Design the lid of an outdoor robot's housing. It keeps rain out, carries the mast and comes off for service.

Lengths run from the deck's rear edge, widths from the centre line. The housing is 780 mm wide and reaches from 12 to 1,188 mm. Its top ring holds M5 nuts at ±90 and ±300 on the lines 31 and 1,169, and at ±371 on 150, 450, 750 and 1,050, under a foam seal.

On top stand:
- a mast foot, 124 mm wide, with M6 screws at (±48, 52) and (±48, 90) and a cable gland for a 25 mm hole at (0, 68)
- a sensor on four M6 screws on a 96 mm circle round (0, 800), at 45 degrees, and a second such gland at (0, 776)
- an antenna with an M18 stem at (-38, 165)

A kerb strike rocks the mast with 18 N m; don't count on the doubler glued under its foot. One person should be able to handle the bare sheet. Sixty a year.

The mast sets the thickness. Its 18 N m bends the sheet along a foot 124 mm wide, which makes 97 MPa in 3 mm aluminium. In 2 mm it would be 218 MPa, more than the 195 MPa or so at which 5052-H32 yields. At 3 mm the sheet weighs about 8 kg, which one person can lift.

It is a flat plate of 810 × 1,206 mm, 15 mm larger than the housing on every side, so water drips off clear of the seal. Folded edges would stiffen it but add bends and corner welds, and the 16 screws already hold the rim down on its foam.

All holes are laser cut with the outline: 5.5 mm for the rim screws, 6.6 mm for mast and sensor, 25 mm for the two glands and 18.5 mm for the antenna. Corners have a 6 mm radius, and the cut edges are broken before powder coating, because this sheet is lifted by its edges.

The model, in CadQuery:

```python
"""Roof."""

import cadquery as cq

DECK_L = 1200
GROMMET_HOLE = 25
STEM_HOLE = 18.5
BODY_Y = 12
BODY_L = DECK_L - 2 * BODY_Y
END_SCREWS = [(s * 300, 19) for s in (-1, 1)]  # from the end wall
SIDE_SCREWS = [(s * 371, y) for s in (-1, 1) for y in (138, 438, 738, 1038)]
BODY_SCREWS = [(x, BODY_Y + y) for x, y in END_SCREWS + SIDE_SCREWS] + [(x, DECK_L - BODY_Y - y) for x, y in END_SCREWS]
MIDDLE_SCREWS = [(s * 90, y) for s in (-1, 1) for y in (19, BODY_L - 19)]  # two more at each end of the roof
ROOF_SCREWS = BODY_SCREWS + [(x, BODY_Y + y) for x, y in MIDDLE_SCREWS]
ROOF_W = 810
ROOF_L = 1206
ROOF_T = 3
DOME_Y = 800
DOME_PCD = 96
LIDAR_PLUG = 24
POLE_Y = 68
FOOT_SCREWS = [(x, y) for x in (-48, 48) for y in (-16, 22)]
ANTENNA_AT = (-38, 165)
ROOF_SEALS = {"Mast cable seal": (0, POLE_Y), "Lidar cable seal": (0, DOME_Y - LIDAR_PLUG)}
CLEAR = {3: 3.4, 4: 4.5, 5: 5.5, 6: 6.6, 8: 9, 10: 11}

roof = (
    cq.Workplane("XY", origin=(0, DECK_L / 2, 0))
    .box(ROOF_W, ROOF_L, ROOF_T, centered=(True, True, False))
    .edges("|Z")
    .fillet(6)
)

roof = (
    roof.faces(">Z")
    .workplane(origin=(0, 0, ROOF_T))
    .pushPoints(ROOF_SCREWS)
    .hole(CLEAR[5])
    .pushPoints([(x, POLE_Y + y) for x, y in FOOT_SCREWS])
    .hole(CLEAR[6])
    .pushPoints(list(ROOF_SEALS.values()))
    .hole(GROMMET_HOLE)
    .pushPoints([ANTENNA_AT])
    .hole(STEM_HOLE)
    .center(0, DOME_Y)
    .polarArray(DOME_PCD / 2, 45, 360, 4)
    .hole(CLEAR[6])
)

result = roof
```
